- Holds one arm of a heavy quadcopter between the two plates of its body. 800 a year.
- Datum: on the arm's axis, x outward, z up. The arm's tip is at x = 575 and lifts with 150 N.
- The plates' inner faces are at z = ±29, and their edges at x = 3. Both have 4.5 mm holes at x = -7, -23 and -39, y = ±25.
- The arm begins as a laminate tube, 50 outside and 47 inside, whose inner end lies at x = -44. It has a 3.1 mm hole on top, 6 mm from that end, to set its angle.
- The next fitting on the tube starts at x = 47.
- Side walls of the body end 30.5 mm to either side of the axis, near x = -43.
- Motor leads pass through the tube into the body.
- The tube must be replaceable. Outdoor use.

At the middle of the screw pattern the arm's moment is 150 x 0.598 = 90 N m. Over 58 mm between plates that is 1.5 kN on each, or about 260 N per screw with six M4 above and six below.

I mill the mount from 6061 and anodise it. The block is 46 long and 60 wide, which just clears the walls. A round collar runs 32 further out, so the 50.1 bore holds 76 mm of tube. The tube stops on a 2 mm shoulder, and the 46 mm bore behind lets the leads through. A 3 mm hole from above takes a spring pin that sets the angle.

Only the collar is slit. Two M3 screws through a 13 mm keel below draw it onto the tube.

Windows above and below, and 2.5 mm side recesses between the screw bosses, save weight. The recess leaves about 2.4 mm beside the bore.

CAD program (CadQuery, mm):

```python
"""Root mount."""

import cadquery as cq

PITCH = {2.5: 0.45, 3: 0.5, 4: 0.7, 5: 0.8}
CORE = {2.5: 2.05, 3: 2.5, 4: 3.3, 5: 4.2}
CLEAR = {2.5: 2.9, 3: 3.4, 4: 4.5}
RUN_OUT = 3  # pitches of drilled hole under a blind thread
LEAD_IN = 0.5
ARM_D = 50
TUBE_PLAY = 0.1
BODY_GAP = 58
SLEEVE_R = 27
RIB_BLEND, LUG_BLEND, LUG_CORNER = 7, 3.3, 3
KEEL_HALF, KEEL_Z, KEEL_L = 6.5, 36, 24
PINCH_Z, PINCH_AT, PINCH_SEAT, PINCH_SPOT = 31.5, (6, 18), 5.5, 6.2
SLIT_W, SLIT_SAW, SLIT_BREAK = 1.5, 50, 2
KEY_D = 3
KEY_AT = 6
BLOCK_L = 46
BLOCK_W = 60
COLLAR_L = 32
COLLAR_SLIT = 14
ROOT_SCREWS = [(x, y) for x in (-39, -23, -7) for y in (-25, 25)]
ROOT_THREAD = 9
BLOCK_WINDOW, BLOCK_WINDOW_X, ROOT_SHOULDER = (28, 34, 5), -19, 2
ROOT_SEAT = ROOT_SHOULDER - BLOCK_L
ROOT_KEY = ROOT_SEAT + KEY_AT
RECESS_DEPTH, RECESS_RIM, RECESS_BAND, RECESS_BAY, RECESS_CORNER = 2.5, 3, 30, 7, 2
CHAMBER_D = 46


def ribbed_sleeve():
    """A sleeve with an upright rib, blended into it."""
    return (
        cq.Workplane("YZ")
        .circle(SLEEVE_R)
        .extrude(COLLAR_L)
        .pushPoints([(0, -KEEL_Z / 2)])
        .rect(2 * KEEL_HALF, KEEL_Z)
        .extrude(COLLAR_L)
        .edges("|X")
        .edges(cq.selectors.BoxSelector((0, -SLEEVE_R, -SLEEVE_R), (COLLAR_L, SLEEVE_R, -1)))
        .fillet(RIB_BLEND)
    )


def root_side():
    """The mount seen from the side, with its pinch lug."""
    flat = BODY_GAP / 2
    lug_x = COLLAR_L - KEEL_L
    return (
        cq.Workplane("XZ", origin=(0, BLOCK_W / 2, 0))
        .polyline([
            (-BLOCK_L, flat),
            (-BLOCK_L, -flat),
            (lug_x, -flat),
            (lug_x, -KEEL_Z),
            (COLLAR_L, -KEEL_Z),
            (COLLAR_L, flat),
        ])
        .close()
        .extrude(BLOCK_W)
        .edges(cq.selectors.NearestToPointSelector((lug_x, 0, -flat)))
        .fillet(LUG_BLEND)
        .edges("|Y and <Z")
        .fillet(LUG_CORNER)
    )


def root_recess():
    """A band along the block's side, with bays between the bosses of the screws."""
    columns = sorted({x for x, _ in ROOT_SCREWS})
    bays = [((a + b) / 2 + BLOCK_L / 2, 0) for a, b in zip(columns, columns[1:])]
    return (
        cq.Workplane("XZ", origin=(-BLOCK_L / 2, BLOCK_W / 2, 0))
        .rect(BLOCK_L - 2 * RECESS_RIM, RECESS_BAND)
        .extrude(RECESS_DEPTH)
        .pushPoints(bays)
        .rect(RECESS_BAY, BODY_GAP - 2 * RECESS_RIM)
        .extrude(RECESS_DEPTH)
        .edges("|Y")
        .fillet(RECESS_CORNER)
    )


def root_window():
    length, width, corner = BLOCK_WINDOW
    return (
        cq.Workplane("XY", origin=(BLOCK_WINDOW_X, 0, 0))
        .box(length, width, 2 * BODY_GAP)
        .edges("|Z")
        .fillet(corner)
    )


def pinch(body):
    """Slits a socket along its keel; M3 screws from -y draw it shut."""
    # What the slitting saw sweeps between two centres.
    start, end = COLLAR_L + SLIT_SAW / 2, COLLAR_L - COLLAR_SLIT
    saw_z = -(ARM_D / 2 - SLIT_BREAK + SLIT_SAW / 2)
    body = body.cut(
        cq.Workplane("XZ", origin=((start + end) / 2, SLIT_W / 2, saw_z))
        .slot2D(start - end + SLIT_SAW, SLIT_SAW)
        .extrude(SLIT_W)
    )
    for d, y, depth in (
        (PINCH_SPOT, -PINCH_SEAT, 2 * KEEL_HALF),
        (CLEAR[3], 0, KEEL_HALF),
        (3, 2 * KEEL_HALF, 2 * KEEL_HALF),
    ):
        body = body.cut(
            cq.Workplane("XZ", origin=(0, y, 0))
            .pushPoints([(COLLAR_L - s, -PINCH_Z) for s in PINCH_AT])
            .circle(d / 2)
            .extrude(depth)
        )
    return body


mount = ribbed_sleeve().intersect(root_side())
mount = mount.union(
    cq.Workplane("XY", origin=(-BLOCK_L / 2, 0, 0)).box(BLOCK_L, BLOCK_W, BODY_GAP)
)

# Tube socket, with a lead-in at its mouth, and the chamber behind it
socket = cq.Workplane("ZY", origin=(COLLAR_L, 0, 0))
mount = mount.cut(socket.circle((ARM_D + TUBE_PLAY) / 2).extrude(COLLAR_L - ROOT_SEAT))
mount = (
    mount.faces(">X")
    .edges(cq.selectors.NearestToPointSelector((COLLAR_L, 0, 0)))
    .chamfer(LEAD_IN)
)
mount = mount.cut(socket.circle(CHAMBER_D / 2).extrude(COLLAR_L + BLOCK_L))

# Key hole and window
mount = mount.cut(
    cq.Workplane("XY", origin=(ROOT_KEY, 0, 0)).circle(KEY_D / 2).extrude(BODY_GAP / 2)
)
mount = mount.cut(root_window())

# Side recesses
recess = root_recess()
mount = mount.cut(recess).cut(recess.mirror("XZ"))

# Tapped holes for the root screws
for side in (-1, 1):
    for d, depth in ((4, ROOT_THREAD), (CORE[4], ROOT_THREAD + RUN_OUT * PITCH[4])):
        mount = mount.cut(
            cq.Workplane("XY", origin=(0, 0, side * BODY_GAP / 2))
            .pushPoints(ROOT_SCREWS)
            .circle(d / 2)
            .extrude(-side * depth)
        )

result = pinch(mount)
```
